This piece carries a ride-on car's wheel drive. Positions are (x, y) from the axle and heights z from a datum plane, in mm.

- Axle: 10, along z.
- Output gear: turns here; bore 23.3 at z 21.4, 22.9 at z 42; rests at 21.4.
- Gear pins: 5.1 knurled feet from z -4 at (0, -39) and (0, -69). Their gears rest at z 10.4 and 4.8; wheel radii 25.3 (z 10.4 to 20.4) and 25.7 (z 3.4 to 9.4).
- Motor: at (0, -97.7), face at z -2, can 27.6 below it, boss 10 x 3, two M2.5 threads at x ±8. Sheds 12 W; draws its cooling air in through face slots.
- Chassis: 32.5 hole round the motor takes 113 N.
- Cover: rim at z 2.4, inside radii 35.8 about the axle and 28.8 about (0, -95.5). Screw bosses end at (±17, -99, 25.3) and (±28.5, -26.5, 23.6). Four 2.9 x 16 tapping screws with 5.5 heads hold it.
- Stall: 392 N on the output gear at z 29.5, shared with the cover.
- 300,000 a year; grease inside, sand outside.

One piece has to hold every axis, so the centres come from one mould. PP in a straight-pull mould suits the volume and the grease.

The floor is 2.4 mm thick, with a rim and 1.6 mm ribs on its back. An 8 mm lip locates the cover. The axle sleeve is two tubes joined by a web at z 27 to 29.4, close to the 392 N load. A solid wall would be 6 mm thick and would sink. Ribs brace its foot, which is cut back where the nearer pin's wheel passes.

The pins press into blind 5.0 mm sockets. A 32 mm collar fills the chassis hole, with a 30-degree nose to find it. Four ribs grip the motor can by 0.08 mm, and the ducts between them bring air to the face slots. The floor above stays closed, which keeps grease out of the face slots. Posts take two cover screws, and deep wells let the other two in from behind.

The part in FreeCAD (millimetres):

```python
"""Base."""

import math
import FreeCAD as App
import Part
from FreeCAD import Vector


class Teeth:
    def __init__(self, count, module, shift, addendum):
        self.count = count
        self.module = module
        self.shift = shift  # profile shift, in modules
        self.addendum = addendum  # in modules

    @property
    def pitch_r(self):
        return self.module * self.count / 2

    @property
    def tip_r(self):
        return self.pitch_r + self.module * (self.shift + self.addendum)


MOTOR_PINION = Teeth(10, 0.7, 0.55, 0.9)
FIRST_WHEEL = Teeth(72, 0.7, -0.55, 1.25)
FIRST_PINION = Teeth(9, 1.25, 0.25, 0.95)
SECOND_WHEEL = Teeth(39, 1.25, -0.25, 1)
SECOND_PINION = Teeth(8, 2, 0.4, 0.9)
OUTPUT_WHEEL = Teeth(31, 2, -0.4, 1)
SECOND_Y = -(OUTPUT_WHEEL.pitch_r + SECOND_PINION.pitch_r)  # -39
FIRST_Y = SECOND_Y - (SECOND_WHEEL.pitch_r + FIRST_PINION.pitch_r)  # -69
MOTOR_Y = FIRST_Y - (FIRST_WHEEL.pitch_r + MOTOR_PINION.pitch_r)  # -97.7
PINS = [(0, SECOND_Y), (0, FIRST_Y)]
END_FLOAT, LEVEL_GAP = 0.6, 1  # of each gear, and between two wheels
FIRST_WHEEL_Z, FIRST_WHEEL_W = 3.4, 6
SECOND_WHEEL_Z, SECOND_WHEEL_W = FIRST_WHEEL_Z + FIRST_WHEEL_W + LEVEL_GAP, 10
OUTPUT_WHEEL_Z = SECOND_WHEEL_Z + SECOND_WHEEL_W + LEVEL_GAP
WEB = 2.2
HUB_H = 0.5
FIRST_HUB_Z = FIRST_WHEEL_Z + (FIRST_WHEEL_W - WEB) / 2 - HUB_H
PIN_D = 5
PIN_Z = -4
WALL = 2.4
DRAFT, FINE_DRAFT = 1, 0.6
LEAD_IN = 0.4
SMALL_R = 0.5
ROOT_R = 0.6
WIDE_R, NARROW_R, NARROW_Y = 37.5, 30.5, -95.5  # the two ends of the cover's outside, at its top, RING_Z
FACE_Z = 41  # flat face of the cover
RING_Z = FACE_Z + 4
CREASE_Y, SLOPE = -73.5, 15  # the face falls toward the motor end
SOCKET_D = 9
LIP_T, LIP_H, LIP_PLAY = 1.5, 8, 0.2  # the base's lip inside the cover
BACK_H, RIB_T = 6, 1.6  # rim and ribs on the back
STAR_RIBS = 12  # round the sleeve and round the collar
CROSS_RIB_Y = (SECOND_Y, (SECOND_Y + FIRST_Y) / 2, FIRST_Y)
BRACE_Z = SECOND_WHEEL_Z - LEVEL_GAP  # ribs round the sleeve, which stiffen its foot
WHEEL_ROOM = 0.8  # round the tips of the second wheel
GUSSET_L, GUSSET_H = 5, 8
COLLAR_D, COLLAR_H, COLLAR_T = 32, 16, 1.4  # sits in the chassis and takes the reaction; its wall where the nose begins, which thins it to 0.4 at the end
COLLAR_NOSE, NOSE_ANGLE = 1, 30  # lead-in for the hole in the chassis, a side
GRIP_RIB_T, CAN_GRIP = 1, 0.08  # four ribs in the collar grip the can: they centre the motor and keep it from rocking
MOTOR_Z = -2  # the motor's face stands off the closed floor, so that outside air reaches its slots
PILOT_PLAY, SEAT_WALL = 0.1, 1.7  # round the motor's boss; the seat's wall round boss and screws
AXLE_BORE = 10.2  # at its waist, for the car's 10 mm axle
TUBE_D = 15.4
JOURNAL_D = 22.6
JOURNAL_T = 1.4
JOURNAL_FOOT_T = 2  # the journal's wall under the web, where the gear bears on it
TAIL_D = 14  # the tube at the back
PEDESTAL_D = 27.4  # the foot of the journal, and the hub that stands on it
SLEEVE_WEB_Z = 27  # behind the middle of the last mesh
PEDESTAL_KNEE = 15  # its hollow narrows from here up
SLEEVE_RIBS, SLEEVE_RIB_T, SLEEVE_RIB_SINK = 4, 1.8, 8
FLOOR_Z = RING_Z - WALL - END_FLOAT
PILOT_D, CLEAR_D, POST_D = 2.35, 3.2, 6.4
FRONT_X, FRONT_Y = 17, -99
RECESS_RUN = 7
RECESS_Z = FACE_Z - (CREASE_Y - FRONT_Y + RECESS_RUN) * math.tan(math.radians(SLOPE))
FRONT_POST_Z = RECESS_Z - 7
BACK_X, BACK_Y = 28.5, -26.5
WELL_D, WELL_WALL, WELL_Z = 6.4, 1.6, 23.6
FRONT_SCREWS = [(-FRONT_X, FRONT_Y), (FRONT_X, FRONT_Y)]
BACK_SCREWS = [(-BACK_X, BACK_Y), (BACK_X, BACK_Y)]
MOTOR_D = 27.6
MOTOR_BOSS_D = 10
MOTOR_SCREW_X = 8
MOTOR_CLEAR_D = 2.8
MOTOR_SCREWS = [(-MOTOR_SCREW_X, MOTOR_Y), (MOTOR_SCREW_X, MOTOR_Y)]
FACE_VENTS = 4
UP = Vector(0, 0, 1)


def lean(height, angle=DRAFT):
    """How far a drafted wall moves over that height."""
    return height * math.tan(math.radians(angle))


def polar(radius, angle):
    return radius * math.cos(angle), radius * math.sin(angle)


def post(place, d, z, to, draft=DRAFT):
    """A round boss or hole: d across at height z, and widening by its draft toward the height `to`."""
    height, foot = abs(to - z), Vector(place[0], place[1], min(z, to))
    if not draft:
        return Part.makeCylinder(d / 2, height, foot)
    near, far = d / 2, d / 2 + lean(height, draft)
    return Part.makeCone(near, far, height, foot) if to > z else Part.makeCone(far, near, height, foot)


def disc(x, y, radius, z):
    return Part.Face(Part.Wire(Part.makeCircle(radius, Vector(x, y, z))))


def rectangle(start, end, width, z):
    """A level outline along the x axis."""
    corners = [(start, -width / 2), (end, -width / 2), (end, width / 2), (start, width / 2), (start, -width / 2)]
    return Part.makePolygon([Vector(x, y, z) for x, y in corners])


def rib(start, end, width, z, to, draft=DRAFT):
    """A rib along the x axis: its width at height z, and narrowing by its draft toward the height `to`."""
    far_width = width - 2 * lean(abs(to - z), draft)
    return Part.makeLoft([rectangle(start, end, width, z), rectangle(start, end, far_width, to)], True, True)


def spread(shape, count, y=0):
    """Copies of a shape, evenly round an upright axis at y."""
    return [shape.rotated(Vector(0, 0, 0), UP, 360 * i / count).translated(Vector(0, y, 0)) for i in range(count)]


def edges_at(shape, z):
    return [e for e in shape.Edges if abs(e.CenterOfMass.z - z) < 0.01]


def rounded(face, radius, rise=0):
    """The outline of a level face, grown by a radius that rounds its corners, and lifted."""
    sides = []  # start, middle and end of each edge, with the normals there
    for edge in face.OuterWire.OrderedEdges:
        first, last = edge.ParameterRange
        sides.append([(edge.valueAt(t), edge.tangentAt(t).cross(UP)) for t in (first, (first + last) / 2, last)])
    for side, after in zip(sides, sides[1:] + sides[:1]):
        if min((side[0][0] - end[0]).Length for end in (after[0], after[-1])) < 1e-4:
            side.reverse()
    turn = math.copysign(1, sum(side[0][0].cross(side[-1][0]).z for side in sides))
    grown = []
    for side in sides:
        outward = (side[-1][0] - side[0][0]).cross(UP) * turn
        way = math.copysign(radius, side[1][1].dot(outward))
        grown.append([point + normal * way + UP * rise for point, normal in side])
    curves = []
    for side, (start, middle, end), after in zip(sides, grown, grown[1:] + grown[:1]):
        straight = (side[0][1] - side[-1][1]).Length < 1e-6
        curves.append(Part.LineSegment(start, end) if straight else Part.Arc(start, middle, end))
        if (after[0] - end).Length > 1e-4:
            corner = side[-1][0] + UP * rise
            bulge = (end - corner) + (after[0] - corner)
            bulge.normalize()
            curves.append(Part.Arc(end, corner + bulge * radius, after[0]))
    return Part.Wire([curve.toShape() for curve in curves])


def tapered(face, corner_r, height, angle=DRAFT, radius=0.0):
    """A level face, grown by the radius of its corners and drawn up, narrowing by its draft; radius rounds the far edges."""
    prism = Part.makeLoft([rounded(face, corner_r), rounded(face, corner_r - lean(height, angle), height)], True, True)
    return prism.makeFillet(radius, edges_at(prism, face.CenterOfMass.z + height)) if radius else prism


def mouth(place, d, z, way):
    """The lead-in of a hole that opens at height z, upward (1) or downward (-1)."""
    return post(place, d, z - way * LEAD_IN, z, 45)


def pilot(place, z, floor):
    """The hole for a tapping screw, from its mouth at height z to its floor."""
    way = math.copysign(1, z - floor)
    d = PILOT_D - 2 * lean(abs(z - floor) - LEAD_IN, FINE_DRAFT)
    return [post(place, d, floor, z, FINE_DRAFT), mouth(place, PILOT_D, z, way)]


def gussets(place, post_d, turns):
    """Three-cornered ribs from a post to the floor of the base."""
    root = post_d / 2 - SMALL_R
    outlines = [
        rectangle(root, root + reach + SMALL_R, RIB_T - 2 * lean(z), WALL + z)
        for z, reach in ((0, GUSSET_L), (GUSSET_H, SMALL_R))
    ]
    gusset = Part.makeLoft(outlines, True, True)
    return [gusset.rotated(Vector(0, 0, 0), UP, turn).translated(Vector(place[0], place[1], 0)) for turn in turns]


def housing_outline(z, inset=0.0):
    """The oblong at height z: two round ends and their tangents, inset from the cover's outer wall."""
    wide, narrow = (r + lean(RING_Z - z) - inset for r in (WIDE_R, NARROW_R))
    tangent = math.asin((WIDE_R - NARROW_R) / NARROW_Y)
    (x0, y0), (x1, y1) = polar(wide, tangent), polar(narrow, tangent)
    a, b = Vector(x0, y0, z), Vector(-x0, y0, z)
    c, d = Vector(-x1, NARROW_Y + y1, z), Vector(x1, NARROW_Y + y1, z)
    curves = [
        Part.Arc(a, Vector(0, wide, z), b),
        Part.LineSegment(b, c),
        Part.Arc(c, Vector(0, NARROW_Y - narrow, z), d),
        Part.LineSegment(d, a),
    ]
    return Part.Wire([curve.toShape() for curve in curves])


def housing(z, height, inset=0.0, radius=0.0):
    """The oblong drawn up (or down, if height is negative), narrowing by its draft; radius rounds the far edges."""
    far = housing_outline(z + height, inset + lean(abs(height) - height))
    prism = Part.makeLoft([housing_outline(z, inset), far], True, True)
    return prism.makeFillet(radius, edges_at(prism, z + height)) if radius else prism


def sleeve_profile():
    """Half section of the axle sleeve: two tubes, cored from both ends up to a web between them; the outer one has a pedestal."""
    low, waist, high = SLEEVE_WEB_Z, SLEEVE_WEB_Z + WALL / 2, SLEEVE_WEB_Z + WALL
    bore, tube, tail, journal, pedestal = AXLE_BORE / 2, TUBE_D / 2, TAIL_D / 2, JOURNAL_D / 2, PEDESTAL_D / 2
    above, below = lean(FLOOR_Z - high, FINE_DRAFT), lean(low + BACK_H, FINE_DRAFT)
    hollow, stout, foot = journal - JOURNAL_T, journal - JOURNAL_FOOT_T, journal + lean(FLOOR_Z - OUTPUT_WHEEL_Z, FINE_DRAFT)
    shoulder = OUTPUT_WHEEL_Z - WALL / 2
    return [
        (bore, waist), (bore + above, FLOOR_Z - LEAD_IN), (bore + above + LEAD_IN, FLOOR_Z), (tube, FLOOR_Z), (tube + above, high),
        (hollow - above, high), (hollow, FLOOR_Z), (journal - LEAD_IN, FLOOR_Z), (journal, FLOOR_Z - LEAD_IN),
        (foot, OUTPUT_WHEEL_Z), (pedestal, OUTPUT_WHEEL_Z), (pedestal + lean(OUTPUT_WHEEL_Z, FINE_DRAFT), WALL), (pedestal - ROOT_R, -BACK_H),
        (foot, -BACK_H), (foot - lean(BACK_H + PEDESTAL_KNEE), PEDESTAL_KNEE), (stout + lean(low - shoulder, FINE_DRAFT), shoulder),
        (stout, low), (tail + below, low), (tail, -BACK_H), (bore + below + LEAD_IN, -BACK_H), (bore + below, LEAD_IN - BACK_H),
    ]


def star(ray, y, end_y):
    """Radial ribs round an axis of the gear train, which end on the cross rib at end_y."""
    reach = abs(end_y - y)
    frame = Part.makeBox(3 * WIDE_R, 2 * reach, 4 * BACK_H, Vector(-1.5 * WIDE_R, y - reach, -2 * BACK_H))
    return [r.common(frame) for r in spread(ray, STAR_RIBS, y)]


def back_pockets():
    """The coring of the base's back: it leaves a rim, a star of ribs round the sleeve and the collar, and a grid between them."""
    corner_r = 2 * ROOT_R
    rib_t = RIB_T + 2 * corner_r  # the pockets are drawn without the radius of their corners
    ray = Part.Face(rectangle(PEDESTAL_D / 2 - ROOT_R, 2 * WIDE_R, rib_t, -BACK_H))
    cross = Part.Face(rectangle(-1.5 * WIDE_R, 1.5 * WIDE_R, rib_t, -BACK_H))
    walls = [disc(x, y, SOCKET_D / 2 + corner_r, -BACK_H) for x, y in PINS]
    walls += [cross.translated(Vector(0, y, 0)) for y in CROSS_RIB_Y]
    for y, end_y, ring_d in ((0, SECOND_Y, PEDESTAL_D), (MOTOR_Y, FIRST_Y, COLLAR_D + 2 * ROOT_R)):
        walls.append(disc(0, y, ring_d / 2 + corner_r, -BACK_H))
        walls += star(ray, y, end_y)
    walls.append(Part.Face(rectangle(FIRST_Y, SECOND_Y, rib_t, -BACK_H)).rotated(Vector(0, 0, 0), UP, 90))
    pockets = Part.Face(housing_outline(-BACK_H, WALL + corner_r))
    for wall in walls:
        pockets = pockets.cut(wall)
    return [tapered(face, corner_r, BACK_H, radius=ROOT_R) for face in pockets.Faces]


def air_ducts():
    """Four ducts between the collar and the can, and on over the motor's face. They leave a cross of ribs, and the motor's seat."""
    walls = [disc(0, 0, MOTOR_BOSS_D / 2 + SEAT_WALL + SMALL_R, -COLLAR_H)]
    walls += [disc(x, 0, MOTOR_CLEAR_D / 2 + SEAT_WALL + SMALL_R, -COLLAR_H) for x in (-MOTOR_SCREW_X, MOTOR_SCREW_X)]
    walls += spread(Part.Face(rectangle(MOTOR_BOSS_D / 2, COLLAR_D, GRIP_RIB_T + 2 * SMALL_R, -COLLAR_H)), FACE_VENTS)
    ducts = disc(0, 0, COLLAR_D / 2 - COLLAR_T - SMALL_R, -COLLAR_H)
    for wall in walls:
        ducts = ducts.cut(wall)
    return [tapered(face, SMALL_R, COLLAR_H, FINE_DRAFT).translated(Vector(0, MOTOR_Y, 0)) for face in ducts.Faces]


# floor, with a rim and ribs on its back
base = housing(WALL, -WALL - BACK_H, radius=SMALL_R)
base = base.cut(back_pockets())

# lip that locates the cover
lip = housing(WALL, LIP_H, WALL + LIP_PLAY)
lip = lip.makeChamfer(LEAD_IN, edges_at(lip, WALL + LIP_H))
base = base.fuse(lip).removeSplitter()
base = base.cut(housing(WALL + LIP_H, -LIP_H, WALL + LIP_PLAY + LIP_T, ROOT_R))

# braces from the sleeve to the lip, and across the second gear's socket
brace_foot = WALL - ROOT_R
braces = star(rib(PEDESTAL_D / 2 - ROOT_R, 2 * WIDE_R, RIB_T, brace_foot, BRACE_Z), 0, SECOND_Y)
braces.append(rib(-1.5 * WIDE_R, 1.5 * WIDE_R, RIB_T, brace_foot, BRACE_Z).translated(Vector(0, SECOND_Y, 0)))
inside = housing(brace_foot, BRACE_Z - brace_foot, WALL + LIP_PLAY + LIP_T / 2)
base = base.fuse([brace.common(inside) for brace in braces]).removeSplitter()

# axle sleeve, with ribs between its two tubes
base = base.cut(Part.makeCylinder((JOURNAL_D + PEDESTAL_D) / 4, 2 * COLLAR_H, Vector(0, 0, -COLLAR_H)))
profile = [Vector(x, 0, z) for x, z in sleeve_profile()]
sleeve = Part.Face(Part.makePolygon(profile + profile[:1])).revolve(Vector(0, 0, 0), UP, 360)
base = base.fuse(sleeve).removeSplitter()
inner, middle, waist = (AXLE_BORE + TAIL_D) / 4, (JOURNAL_D - JOURNAL_T) / 2, SLEEVE_WEB_Z + WALL / 2
step = OUTPUT_WHEEL_Z - WALL / 4
for outer, start, end in ((middle, waist, FLOOR_Z - SLEEVE_RIB_SINK), (middle, waist, step), ((JOURNAL_D + PEDESTAL_D) / 4, step, -BACK_H)):
    spoke = rib(inner, outer, SLEEVE_RIB_T - 2 * lean(waist - start, FINE_DRAFT), start, end, FINE_DRAFT)
    base = base.fuse(spread(spoke, SLEEVE_RIBS)).removeSplitter()

# the pedestal is relieved for the second wheel
base = base.cut(post((0, SECOND_Y), 2 * (SECOND_WHEEL.tip_r + WHEEL_ROOM), BRACE_Z, OUTPUT_WHEEL_Z, FINE_DRAFT))

# pin sockets; the tall one is relieved for the first wheel
tall = post((0, SECOND_Y), SOCKET_D, SECOND_WHEEL_Z, WALL)
tall = tall.cut(post((0, FIRST_Y), 2 * (FIRST_WHEEL.tip_r + END_FLOAT), WALL, SECOND_WHEEL_Z, FINE_DRAFT))
base = base.fuse([tall, post((0, FIRST_Y), SOCKET_D, FIRST_HUB_Z, WALL)]).removeSplitter()
for place, top in zip(PINS, (SECOND_WHEEL_Z, FIRST_HUB_Z)):
    base = base.cut(post(place, PIN_D, PIN_Z, top, 0))
    base = base.cut(mouth(place, PIN_D, top, 1))

# motor collar, with a nose that finds the hole in the chassis
nose_z = COLLAR_NOSE / math.tan(math.radians(NOSE_ANGLE)) - COLLAR_H
motor = (0, MOTOR_Y)
base = base.fuse([post(motor, COLLAR_D, nose_z, 0, FINE_DRAFT), post(motor, COLLAR_D, nose_z, -COLLAR_H, -NOSE_ANGLE)]).removeSplitter()
base = base.cut(air_ducts())
# seat for a size 390 face, with a 10 mm boss and two threads 16 mm apart; boss and screws close the floor
base = base.cut(post(motor, MOTOR_D - CAN_GRIP, MOTOR_Z, -COLLAR_H, 0))
base = base.cut(mouth(motor, MOTOR_D - CAN_GRIP, -COLLAR_H, -1))
base = base.cut(post(motor, MOTOR_BOSS_D + PILOT_PLAY, WALL, MOTOR_Z, FINE_DRAFT))
base = base.cut(mouth(motor, MOTOR_BOSS_D + PILOT_PLAY, MOTOR_Z, -1))
base = base.cut([post(place, MOTOR_CLEAR_D, WALL, MOTOR_Z, FINE_DRAFT) for place in MOTOR_SCREWS])

# posts for the front screws
for place in FRONT_SCREWS:
    base = base.fuse([post(place, POST_D, FRONT_POST_Z, WALL, FINE_DRAFT)] + gussets(place, POST_D, (90, 270))).removeSplitter()
    for hole in pilot(place, FRONT_POST_Z, WALL):
        base = base.cut(hole)

# wells for the back screws
for place in BACK_SCREWS:
    base = base.fuse(post(place, WELL_D + 2 * WELL_WALL, WELL_Z, WALL, FINE_DRAFT)).removeSplitter()
    base = base.cut(post(place, WELL_D, WELL_Z - WALL, 0, FINE_DRAFT))
    base = base.cut(post(place, CLEAR_D, WELL_Z, WELL_Z - WALL, FINE_DRAFT))

result = base.removeSplitter()
Part.show(result)
```
